Until its cable is plugged in, a motor's signal receptacle has to be kept free of dust and splashes by a cap that comes off by hand. Heights are from the face that the receptacle is mounted on. Its flange is 17.9 x 18.9 mm with 3.55 mm corners and lies from 0.8 to 2.1 mm, with a free gap beneath its edge. Above it a shell of 12.5 x 8.2 mm rises to 8.1 mm, with catches that make it 14.1 mm wide up to 5.9 mm; two screw heads, 4.2 mm across and 13 mm apart along the longer side, reach 3.9 mm. The cap may stand 13 mm high. It sees no load but the pull of fingers, and 100,000 are used a year.

Grip without a fastener asks for a soft material, so the cap is moulded in TPE, which also lets an undercut strip off the core without slides.

Its mouth is 17.6 x 18.6 mm, 0.3 mm under the flange, and so stretches round it. A bead 0.7 mm high and 0.3 mm deep fits the 0.8 mm gap below the flange and snaps there; a 0.45 mm chamfer leads it over.

The wall is 1.2 mm. The foot is 20 x 21 mm to clear flange and screw heads, and above 4 mm the sides lean in by 32° to a narrower upper tier that follows the shell. The inside is 8.8 mm high, 0.7 mm above the shell. With the small drip on its crown the cap stands 10.9 mm high. The walls lean by 1° and 3° elsewhere, which gives the mould its draft.

The part in CadQuery (millimetres):

```python
"""Cap."""

import cadquery as cq

CAP, CAP_R, CAP_WALL = (20, 21), 4.6, 1.2
CAP_TIERS = ((4, 1), (6, 32), (10, 3))  # height reached, and lean of the wall up to it
CAP_BLEND, DRIP = 2.3, (3, 0.9)
CAP_BEAD = (0.3, 0.7)  # width and height of the bead that snaps under the receptacle's flange


def cap_form(wall):
    """The cap's two tiers, or with a wall the room in them."""
    foot = cq.Sketch().rect(CAP[0] - 2 * wall, CAP[1] - 2 * wall).vertices().fillet(CAP_R - wall)
    face, low = cq.Workplane("XY").placeSketch(foot), 0
    for high, angle in CAP_TIERS:
        high -= wall if high == CAP_TIERS[-1][0] else wall / 4
        form = face.extrude(high - low, taper=angle)
        face, low = form.faces(">Z"), high
    for level, radius in ((3, CAP_BLEND - wall), (2, CAP_BLEND + wall), (1, CAP_BLEND - wall)):
        height = CAP_TIERS[level - 1][0] - (wall if level == 3 else wall / 4)
        rim = cq.selectors.BoxSelector(
            (-CAP[0], -CAP[1], height - 0.01), (CAP[0], CAP[1], height + 0.01)
        )
        form = form.edges(rim).fillet(radius)
    return form


top, bead = CAP_TIERS[-1][0], CAP_WALL + CAP_BEAD[0]

# the drip on its crown
drip = (
    cq.Workplane("XZ")
    .spline(
        [(0, top + DRIP[1]), (DRIP[0] / 2, top + DRIP[1] / 2.5), (DRIP[0], top)],
        tangents=[(1, 0), (1, -0.1)],
    )
    .lineTo(0, top)
    .close()
    .revolve(360, (0, 0), (0, 1))
)

# the bead
bead_ring = (
    cq.Workplane("XY")
    .rect(CAP[0] - CAP_WALL, CAP[1] - CAP_WALL)
    .extrude(CAP_BEAD[1])
    .edges("|Z")
    .fillet(CAP_R - CAP_WALL / 2)
    .cut(
        cq.Workplane("XY")
        .rect(CAP[0] - 2 * bead, CAP[1] - 2 * bead)
        .extrude(CAP_BEAD[1])
        .edges("|Z")
        .fillet(CAP_R - bead)
    )
)

cap = cap_form(0).union(drip).cut(cap_form(CAP_WALL)).union(bead_ring)
mouth = cap.faces("<Z").val().innerWires()[0]
cap = cap.newObject(mouth.Edges()).chamfer(0.45)

result = cap
```
